Needed: the middle body of a servo motor, 12,000 a year, which holds a wound stator of 90 mm diameter and 72 mm length, takes its 22 Nm and leads its heat away, with the body at 120 °C and the iron at 130 °C. Measured back from the motor's mounting face, the stator lies at 29 to 101 mm, with an 87.4 mm ring on each end and two 3 × 10 mm pins sunk 1.2 mm into its rim, centred 45.3 mm out at 15° and 195° and ending at 101 mm. A front flange with an 89.87 mm register, 5 mm long and with an O-ring, meets it at 9 mm; a rear casting with pilots of the same diameter, 3.5 mm long, meets it at 107.4 mm over a 0.5 mm gasket, and four M4 screws at (±42.8, ±25.3) run past the stator from end to end, all within a 98 mm square.

Nothing in the outline has to change along the length, so I extrude it in 6063-T6 with the four screw tunnels in the profile, saw it and bore it. The wall is about 4 mm at the flats, and the corners thicken into ribs round the 4.5 mm tunnels.

The bore is 89.9 mm, 0.1 under the stator. Heated to 160 °C, it opens by 90 × 140 × 23e-6 = 0.29 mm, and the stator drops in with 0.19 to spare. In service the fit nearly vanishes, so two grooves take the pins: 490 N shared over 1.2 × 10 mm each is 20 MPa.

An 89 mm ledge stops the stator at 29 mm and still passes the 87.4 mm ring. A relief behind the ledge clears the first sheet's edge. At the rear, the gasket's land is milled 0.4 mm deep, except round the screws, where bare metal stops the squeeze at 20%.

The model, in CadQuery:

```python
"""Stator housing."""

import math
import cadquery as cq

FRAME = 98
FLANGE_T = 9
HALF = FRAME / 2
HOUSING_END = 107
GASKET_GAP = 0.4
STOP_R, STOP_FROM, STOP_TO = 48.3, 24, 37  # round each tie screw the housings meet in bare metal, through the gasket
REAR_FACE = HOUSING_END + GASKET_GAP
TOP_CORNER = (29, HALF, 3)
HOUSING_QUARTER = [(HALF, 17.5, 1.5), (48.1, 18.7, 0.8), (45.9, 30.2, 1.5), (34.8, 34.4, 1.5), TOP_CORNER]
TIE_AT = (42.8, 25.3)
TIE_HOLE = 4.5
STATOR_D = 90
STACK_AT = 29
STACK_L = 72
STACK_END = STACK_AT + STACK_L
ROUND_KEY_D, ROUND_KEY_L, ROUND_KEY_R, ROUND_KEY_ANGLES = 3, 10, 45.3, (15, 195)  # the two pins between stator and bore
CAP_OUTER_H = 11.5
POTTING_AT = STACK_AT - CAP_OUTER_H
SHRINK, LEDGE_D = 0.1, 89
RELIEF_DEEP, RELIEF_L = 0.5, 2.6  # at the ledge, for the edge of the first lamination
REGISTER_END = 14


def polar(r, angle):
    return r * math.cos(math.radians(angle)), r * math.sin(math.radians(angle))


def corners_of(x, y):
    return [(x, y), (-x, y), (-x, -y), (x, -y)]


def fourfold(quarter):
    """The corners of a whole outline, from those of its first quarter."""
    half = quarter + [(-x, y, r) for x, y, r in reversed(quarter) if x]
    return half + [(x, -y, r) for x, y, r in reversed(half) if y]


TIE_HOLES = corners_of(*TIE_AT)
ROUND_KEYS = [polar(ROUND_KEY_R, angle) for angle in ROUND_KEY_ANGLES]
BORE_R = (STATOR_D - SHRINK) / 2
STATOR_LEAD_IN = [(BORE_R + 0.4, HOUSING_END), (BORE_R, HOUSING_END - 1)]
LEDGE_RELIEF = [(BORE_R, STACK_AT + RELIEF_L), (BORE_R + RELIEF_DEEP, STACK_AT + RELIEF_L / 2), (BORE_R + RELIEF_DEEP, STACK_AT), (LEDGE_D / 2, STACK_AT)]
FLANGE_SEAT = [(LEDGE_D / 2, POTTING_AT), (BORE_R, REGISTER_END + 1.5), (BORE_R, FLANGE_T + 1), (BORE_R + 0.35, FLANGE_T)]
STOP_SECTORS = [(STOP_FROM, STOP_TO), (180 - STOP_TO, 180 - STOP_FROM), (180 + STOP_FROM, 180 + STOP_TO), (360 - STOP_TO, 360 - STOP_FROM)]

housing = (
    cq.Workplane("XY", origin=(0, 0, FLANGE_T))
    .polyline([(x, y) for x, y, r in fourfold(HOUSING_QUARTER)])
    .close()
    .extrude(REAR_FACE - FLANGE_T)
)
for x, y, r in HOUSING_QUARTER:
    housing = (
        housing.edges("|Z")
        .filter(lambda e: math.hypot(abs(e.Center().x) - x, abs(e.Center().y) - y) < 0.01)
        .fillet(r)
    )

# the gasket's land
gasket = cq.Workplane("XY", origin=(0, 0, HOUSING_END)).circle(0.75 * FRAME).extrude(GASKET_GAP)
for start, end in STOP_SECTORS:
    stop = (
        cq.Workplane("XY", origin=(0, 0, HOUSING_END))
        .polyline([polar(STOP_R, start), polar(FRAME, start), polar(FRAME, end), polar(STOP_R, end)])
        .close()
        .extrude(GASKET_GAP)
    )
    gasket = gasket.cut(stop)

bore = (
    cq.Workplane("XZ")
    .polyline([(0, HOUSING_END), *STATOR_LEAD_IN, *LEDGE_RELIEF, *FLANGE_SEAT, (0, FLANGE_T)])
    .close()
    .revolve(360, (0, 0, 0), (0, 1, 0))
)
tie_holes = cq.Workplane("XY").pushPoints(TIE_HOLES).circle(TIE_HOLE / 2).extrude(2 * HOUSING_END)
round_keys = (
    cq.Workplane("XY", origin=(0, 0, STACK_END - ROUND_KEY_L))
    .pushPoints(ROUND_KEYS)
    .circle(ROUND_KEY_D / 2)
    .extrude(HOUSING_END)
)

result = housing.cut(gasket).cut(bore).cut(tie_holes).cut(round_keys)
```
